Design the shell of a single-use 10 µL filter pipette tip. It holds the liquid and a filter, and seals on the pipette. Depths are from its top face, and everything shares one axis.

- Length: 46 mm.
- Pipette cone: rigid, end Ø3.1, widening 0.07 mm per mm. It seats with its end 5 mm deep, airtight, at 20 N on and 12 N off at most. An ejector sleeve pushes on the top face.
- Filter: a porous polyethylene plug, Ø1.6 x 3.3 mm, its top 16 mm deep. A squeeze of 0.2 mm on its diameter would choke it.
- Tray: Ø4.7 holes at 9 mm pitch; it carries the mounting push.
- The lowest 30 mm must pass a Ø3.2 opening.

The user reads 2 and 10 µL by eye. Liquids are water-based or ethanol, 4 to 70 °C. Electron beam sterilises it, and it must also withstand autoclaving at 121 °C. We need 50 million a year.

Fifty million clear, throwaway shells call for injection moulding, in a medical polypropylene stabilised for radiation; the electron beam would make a plain grade brittle. The outside never widens toward the point, so the mould needs no slides.

The seal is one bead, 4.2 mm deep with a Ø3.11 crest. The seated cone presses it by 0.05 mm on the diameter. The bore around it stands 0.03 mm a side further back, so it guides without adding grip. The wall just below is only about 0.36 mm and stretches easily; leaving out the collar's stiffness, I estimate 14 N on and 10 N off. The collar starts only 0.1 mm above the crest, so both will be higher, and the 12 N limit isn't yet shown to be met. Measure both forces on a trial cavity before the production mould is cut; if either is over its limit, widen the crest slightly and check that it still seals.

A cup 3.5 mm deep thins the wide collar to about 0.5 mm, and six ribs inside it guide the cone. The shoulder below rests on the tray.

The filter's seat tapers from Ø1.57 to Ø1.50, squeezing the plug by 0.03 to 0.10 mm, below its choking limit.

Under it the bore narrows to Ø0.3. Outside steps at 8.3 and 18.7 mm above the orifice mark 1.99 and 9.95 µL.

CAD program (build123d, mm):

```python
"""Body. The origin is at the orifice and Z points up to the rim: heights are from the orifice, depths from the rim's top face."""

from math import radians, tan
from build123d import *

LENGTH = 46
RIM_D, RIM_H = 6.7, 0.4
COLLAR_TOP_D, COLLAR_FOOT_D, SHOULDER_Z, SHOULDER_R, ROOT_R = 6.2, 5.6, 41.9, 0.3, 0.1
RINGS, FIRST_RING, RING_PITCH, RING_STEP = 5, 0.7, 0.5, 0.1  # the step is on the diameter
RIBS, RIB_TOP_D, RIB_FOOT_D, RIB_TOP_W, RIB_FOOT_W = 12, 6.6, 5.9, 0.35, 0.25
SOCKET_TOP_D, SOCKET_FOOT_D, SOCKET_FOOT_Z = 3.9, 3.3, 32.4  # the thin wall between the ribs, which stretches onto the cone
SOCKET_RIB_TOP_D, SOCKET_RIB_FOOT_D, SOCKET_RIB_W, SOCKET_RIB_FLANK = 4.5, 3.25, 0.22, 10  # the ribs go on under the shoulder and run out above the neck
NECK_D, NECK_Z, NECK_R = 2.8, 30.8, 5
MARK_10_D, MARK_10_Z = 2.4, 18.7  # graduation at 10 µL
MARK_2_D, MARK_2_Z = 1.65, 8.3  # graduation at 2 µL
MARK_STEP = 0.2  # on the diameter
STEP_H = 0.05  # graduations and collar rings slope over this height
NOZZLE_D = 0.7
MOUTH_D, TAPER, TAPER_L = 3.4, 0.07, 8  # the socket's nominal taper, as steep as the pipette cone's
CONE_D = 3.1
LEAD_IN = 0.5
BEAD_DEPTH, BEAD_R = 4.2, 0.3  # the sealing bead, its crest on the nominal taper
BEAD_H = 0.03  # wall and guides lie this far behind the crest: they steady the seated cone without gripping it
CUP_TOP_D, CUP_FOOT_D, CUP_DEPTH, CUP_SLOPE_H, CUP_R = 5.2, 4.6, 3.5, 0.3, 0.3  # cores the collar out to an even wall
GUIDES, GUIDE_TOP_W, GUIDE_FOOT_W = 6, 0.25, 0.35  # ribs in the cup, which carry the taper up to the rim
FUNNEL_D = 2.2
SEAT_D, SEAT_TAPER = 1.5, 0.02  # at the plug's foot; a plain drafted cone that holds the plug by its squeeze
BORE_10_D, BORE_2_D = 1.19, 0.77  # hold 10 and 2 µL below the graduations
ORIFICE_D = 0.3
PLUG_L = 3.3
PLUG_DEPTH = 16
RIM_Z = LENGTH - RIM_H
CUP_Z = LENGTH - CUP_DEPTH
PLUG_Z = LENGTH - PLUG_DEPTH - PLUG_L
RING_DEPTHS = [FIRST_RING + k * RING_PITCH for k in range(RINGS)]


def taper_d(depth):
    """The diameter of the socket's nominal taper at that depth below the rim."""
    return MOUTH_D - TAPER * depth


def half_section(rows):
    """The outline between the axis and rising rows of (diameter, height)."""
    return [(0, rows[0][1]), *[(d / 2, z) for d, z in rows], (0, rows[-1][1])]


def collar_rows():
    """The collar's wall from foot to rim: drafted, with a fine step at each ring."""
    draft = (COLLAR_TOP_D - COLLAR_FOOT_D - RINGS * RING_STEP) / (RIM_Z - SHOULDER_Z)
    rows = [(COLLAR_FOOT_D, SHOULDER_Z)]
    for k, depth in enumerate(reversed(RING_DEPTHS)):
        z = LENGTH - depth
        d = COLLAR_FOOT_D + draft * (z - SHOULDER_Z) + k * RING_STEP
        rows += [(d, z - STEP_H), (d + RING_STEP, z)]
    return [*rows, (COLLAR_TOP_D, RIM_Z)]


def make_rib(foot, top, corner_r=0, flank=0):
    """One drafted rib, drawn in to the axis; foot and top are its crest's (diameter, width, height), and its sides lean by flank."""
    with BuildPart() as rib:
        for d, width, z in (foot, top):
            root = width + d * tan(radians(flank))
            with BuildSketch(Plane.XY.offset(z)):
                Polygon((0, -root / 2), (d / 2, -width / 2), (d / 2, width / 2), (0, root / 2), align=None)
        loft(ruled=True)
        if corner_r:
            fillet(rib.edges().group_by(Axis.Z)[0].sort_by(Axis.X)[-1], corner_r)
    return rib.part


def make_outside():
    """The solid outer form: nozzle, graduated cone, neck, ribbed socket, ribbed collar and rim."""
    collar_rib = make_rib((RIB_FOOT_D, RIB_FOOT_W, SHOULDER_Z), (RIB_TOP_D, RIB_TOP_W, RIM_Z), corner_r=SHOULDER_R)
    socket_rib = make_rib((SOCKET_RIB_FOOT_D, SOCKET_RIB_W, SOCKET_FOOT_Z), (SOCKET_RIB_TOP_D, SOCKET_RIB_W, SHOULDER_Z), flank=SOCKET_RIB_FLANK)
    with BuildPart() as outside:
        with BuildSketch(Plane.XZ) as section:
            Polygon(*half_section([
                (NOZZLE_D, 0),
                (MARK_2_D - MARK_STEP, MARK_2_Z - STEP_H), (MARK_2_D, MARK_2_Z),
                (MARK_10_D - MARK_STEP, MARK_10_Z - STEP_H), (MARK_10_D, MARK_10_Z),
                (NECK_D, NECK_Z),
                (SOCKET_FOOT_D, SOCKET_FOOT_Z), (SOCKET_TOP_D, SHOULDER_Z),
                *collar_rows(),
                (RIM_D, RIM_Z), (RIM_D, LENGTH)]), align=None)
            fillet(section.vertices().filter_by_position(Axis.Y, NECK_Z, SOCKET_FOOT_Z), NECK_R)
            fillet(section.vertices().sort_by_distance((COLLAR_FOOT_D / 2, SHOULDER_Z))[0], SHOULDER_R)
            fillet(section.vertices().sort_by_distance((SOCKET_TOP_D / 2, SHOULDER_Z))[0], ROOT_R)
        revolve(axis=Axis.Z)
        with PolarLocations(0, RIBS, start_angle=180 / RIBS):
            add([collar_rib, socket_rib])
    return outside.part


def make_bore():
    """The room inside: the collar's cup between its guides, then liquid cone, plug seat, funnel, socket with its bead, and lead-in."""
    guide = make_rib((COLLAR_TOP_D, GUIDE_FOOT_W, SHOULDER_Z), (COLLAR_TOP_D, GUIDE_TOP_W, LENGTH))
    with BuildPart() as bore:
        with BuildSketch(Plane.XZ) as cup:
            Polygon(*half_section([(CONE_D, CUP_Z - CUP_SLOPE_H), (CUP_FOOT_D, CUP_Z), (CUP_TOP_D, LENGTH)]), align=None)
            fillet(cup.vertices().filter_by_position(Axis.Y, CUP_Z, CUP_Z), CUP_R)
        revolve(axis=Axis.Z)
        with PolarLocations(0, GUIDES, start_angle=180 / RIBS):
            add(guide, mode=Mode.SUBTRACT)
        with BuildSketch(Plane.XZ):
            Polygon(*half_section([
                (ORIFICE_D, 0), (BORE_2_D, MARK_2_Z), (BORE_10_D, MARK_10_Z),
                (SEAT_D, PLUG_Z), (SEAT_D + SEAT_TAPER * (NECK_Z - PLUG_Z), NECK_Z), (FUNNEL_D, SOCKET_FOOT_Z),
                *[(taper_d(depth) + 2 * BEAD_H, LENGTH - depth) for depth in (TAPER_L, LEAD_IN)],
                (MOUTH_D + 2 * LEAD_IN, LENGTH)]), align=None)
            with Locations((taper_d(BEAD_DEPTH) / 2 + BEAD_R, LENGTH - BEAD_DEPTH)):
                Circle(BEAD_R, mode=Mode.SUBTRACT)
        revolve(axis=Axis.Z)
    return bore.part


outside, bore = make_outside(), make_bore()
with BuildPart() as body:
    add(outside)
    add(bore, mode=Mode.SUBTRACT)

result = body.part
```
